In a hard landing, each of the drone's two landing-gear yokes pushes up on the thin floor of the battery tray, with about 550 N near each end. We want a piece on top of the floor that carries this out toward the tray's side walls.

Put the datum at the middle of the yoke, on the floor's upper face. The yoke is 20 mm wide and touches from x = −80 to 80, below a 1.6 mm plastic skin and the 1.21 mm aluminium floor. Its M4 threads are at x = ±58. The side walls' inner faces stand at x = ±93.5, with a 1.5 mm bend radius at their foot.

Batteries lie above on a 2 mm soft mat, level with a 3 mm pad beside you. Stand no more than 0.1 mm above that pad, screws included. It must come out through the top for service. 300 a year.

Height is the limit: about 3 mm, with nothing standing proud under the batteries. I take 3.04 mm sheet and make the bar as long as the tray allows. At 181 mm it stops 3 mm from each wall, clear of the bend, and it is 20 mm wide like the yoke below.

The hard spot is the step from the yoke's end to the wall, 13.5 mm. If the bar took it alone, 550 N × 13.5 mm over 31 mm³ would give about 240 MPa. Soft sheet would yield at that, so I use 7075-T6, which yields near 500 MPa.

A bar on top of the floor can't take that load, though. It is tied to the floor only by the screws at x = ±58, so when the yoke pushes up, the floor bends away beneath the bar's ends. With no other bar, the 1.21 mm floor would carry the 13.5 mm step alone: even a strip of it 60 mm wide, with 15 mm³, would see about 500 MPa and stay bent. So I ask the yoke's designer for a second bar, to lie between the yoke and the skin. It has the same sheet, width and corners but is 190 mm long, with plain 4.5 mm holes at x = ±58. At 181 mm it would stop 3 mm short of each wall, and 550 N × 3 mm on a 20 mm strip of the floor, with 4.9 mm³, is still about 340 MPa, too much for soft sheet. At 190 mm its ends lie under the walls themselves, and the belly is flat that far out. It carries 550 N × 14 mm over 31 mm³, or about 250 MPa, and at most 320 MPa across a hole, where 24 mm³ is left. Without that lower bar a hard landing would still bend the floor, so the drone mustn't fly without it. The bar modelled here is the seat for the screws, which at 16 mm long still reach 7 mm into the yoke. With the screws out, it lifts out through the top, and the lower bar, which is outside the skin, comes off with the yoke. The landing gear sits 3 mm lower.

The outline is laser-cut with R3 corners. Two 4.5 mm holes at x = ±58 are then countersunk to 9 mm, so that flat-headed M4 screws end flush under the mat.

The model, in build123d:

```python
"""Backing bar."""

from build123d import *

SIDES = (-1, 1)
M4_CLEAR = 4.5
BACKING, BACKING_T, BACKING_SINK = (181, 20), 3.04, 8.96  # length and width, thickness, diameter of the countersinks
YOKE_SCREW_X = 58


def backing_outline():
    with BuildSketch() as bar:
        RectangleRounded(*BACKING, 3)
    return bar.sketch


with BuildPart() as bar:
    extrude(backing_outline(), BACKING_T)
    with Locations(*[(s * YOKE_SCREW_X, 0, BACKING_T) for s in SIDES]):
        CounterSinkHole(M4_CLEAR / 2, BACKING_SINK / 2, counter_sink_angle=90)

result = bar.part
```
